A proximity switch has to sense where an air cylinder's rod is. This piece rides on the fork at the rod's end and gives the switch something to read. Distances are from the rod's axis, and along it from the fork's base.

- Fork: mild steel, 19.05 mm square, with the mounting side 9.5 mm from the axis. Its slot starts 19 mm from the base.
- A pin with a head up to 12 mm across enters the same side, 33.3 mm from the base.
- Switch: its face is 30 mm from the axis, centred 9.3 mm from the base when the rod is in. It reads ferrous metal at up to 4 mm, other metals at much less.
- Flat to be read: at least 16 × 16 mm.
- Load: only its own inertia, with repeated stops from 750 mm/s.
- Never removed; wiped with damp cloths. 1,500 a year, cheaply.

The switch wants ferrous metal, and the fork is mild steel, so S235 suits both and welds readily. A length of 3/4 in square bar needs little more than sawing. It is blackened, and needs oil after damp wiping.

Laid on the fork, 19.05 mm of bar puts the outer face 28.6 mm from the axis. That leaves 1.4 mm to the switch, well inside its 4 mm reach.

The block is 18.5 mm long. The flat is then 18.5 × 19.05 mm, centred on the switch, and the block stays clear of the fork's slot. It ends 14.8 mm short of the pin's centre, so a 12 mm pin head has 8.8 mm to spare.

Block and fork are equally wide, so their sides meet flush and leave no corner for a fillet weld. The two edges of the mounting face that run along the rod are therefore bevelled 1.5 mm, to give each bead a groove.

The model, in CadQuery:

```python
"""Side block. Origin in the middle of the face that lies on the fork; two edges of that face are bevelled for the weld."""

import cadquery as cq

INCH = 25.4
FORK_W = 3 / 4 * INCH
BLOCK_L = 18.5  # along the rod; cut from the fork's square bar
WELD_BEVEL = 1.5

result = (
    cq.Workplane("XY")
    .box(BLOCK_L, FORK_W, FORK_W)
    .translate((0, -FORK_W / 2, 0))
    .faces(">Y")
    .edges("|X")
    .chamfer(WELD_BEVEL)
)
```
